In a robot's base joint, a motor beside the axis drives a hollow hub on the axis. This part is the large gear on that hub.

- Hub: flat seat (the datum) with a spigot of 87.96 mm diameter standing 20 mm up from it; eight M6 threads in the seat on a 104 mm circle.
- Mating pinion: 18 teeth, module 2.5, 20° pressure angle, axis 152.5 mm from the hub's. Its teeth run from 1 mm below the seat to 23 mm above.
- Room: 292 mm across, with a roof 27 mm above the seat.
- Load: 175 N m at peak, in both directions, at up to 520 rpm.
- Runs in grease, in a closed housing.
- 200 a year.

The centre distance fixes the tooth count: 2 × 152.5 / 2.5 − 18 = 104 teeth, 265 mm over the tips. That leaves 13.5 mm to the housing all round.

I make the wheel 20 mm wide, so the pinion's teeth overlap it at both faces and small height errors don't shorten the contact. At peak the tooth force is 175 / 0.13 = 1,350 N, which gives roughly 60 MPa at the tooth root.

The material is 42CrMo4, turned, drilled and hobbed. Only the teeth are induction-hardened, since only they wear. The 88 mm bore is ground afterwards, so the wheel centres on the spigot with 0.04 mm of play and the screws only have to clamp.

Eight M6 screws go down through the wheel. Their heads sit in counterbores 11 mm wide and 7 mm deep, so nothing stands up towards the roof, which is only 7 mm above the wheel.

The part in CadQuery (millimetres):

```python
"""Centre wheel. Z is the joint's axis, counted up from the floor under the robot; the hub's seat lies at z = 343."""

import math
import cadquery as cq

CLEAR = 6.6  # M6, ISO 273, medium
WHEEL_MODULE, WHEEL_TEETH, WHEEL_W = 2.5, 104, 20
CENTRE_Z, CENTRE_FACE, CENTRE_SPIGOT, CENTRE_CIRCLE = 327, 16, 88, 104


def polar(radius, angle):
    return radius * math.cos(math.radians(angle)), radius * math.sin(math.radians(angle))


EDGE, BACKLASH = 0.5, 0.06  # chamfer of turned corners; play of a gear, in modules


def half_tooth(module, count, radius):
    """Half the angle, in degrees, that a 20 degree involute tooth takes at that radius."""
    pitch, involute = module * count / 2, lambda a: math.tan(a) - a
    base = pitch * math.cos(math.radians(20))
    return math.degrees((math.pi / 2 - BACKLASH) * module / 2 / pitch + involute(math.radians(20)) - involute(math.acos(min(base / radius, 1))))


def gear(plane, module, count):
    """Closed outline of a spur gear with a tooth on +x, its roots outside the base circle."""
    pitch = module * count / 2
    root, tip = pitch - 1.25 * module, pitch + module

    def at(r, side, k):
        return polar(r, 360 * k / count + side * half_tooth(module, count, r))

    sketch = cq.Workplane(plane).moveTo(*at(root, -1, 0))
    for k in range(count):
        sketch = (
            sketch.threePointArc(at(pitch, -1, k), at(tip, -1, k))
            .lineTo(*at(tip, 1, k))
            .threePointArc(at(pitch, 1, k), at(root, 1, k))
        )
        if k < count - 1:
            sketch = sketch.lineTo(*at(root, -1, k + 1))
    return sketch.close()


WHEEL_Z = CENTRE_Z + CENTRE_FACE
WHEEL_SINK = 7
TIP_D = WHEEL_MODULE * (WHEEL_TEETH + 2)
SEAT = cq.Plane(origin=(0, 0, WHEEL_Z), xDir=(1, 0, 0), normal=(0, 0, 1))

# The blank stands proud of the teeth by EDGE, so its chamfer leaves EDGE on their tips
blank = (
    cq.Workplane(SEAT)
    .circle(TIP_D / 2 + EDGE)
    .extrude(WHEEL_W)
    .edges("%CIRCLE")
    .chamfer(2 * EDGE)
    .faces(">Z")
    .workplane(origin=(0, 0, 0))
    .hole(CENTRE_SPIGOT)
    .edges(cq.selectors.RadiusNthSelector(0))
    .chamfer(EDGE)
)

wheel = (
    gear(SEAT, WHEEL_MODULE, WHEEL_TEETH)
    .extrude(WHEEL_W)
    .intersect(blank)
    .faces(">Z")
    .workplane(origin=(0, 0, 0))
    .polarArray(CENTRE_CIRCLE / 2, 0, 360, 8)
    .cboreHole(CLEAR, 11, WHEEL_SINK)
)

result = wheel
```
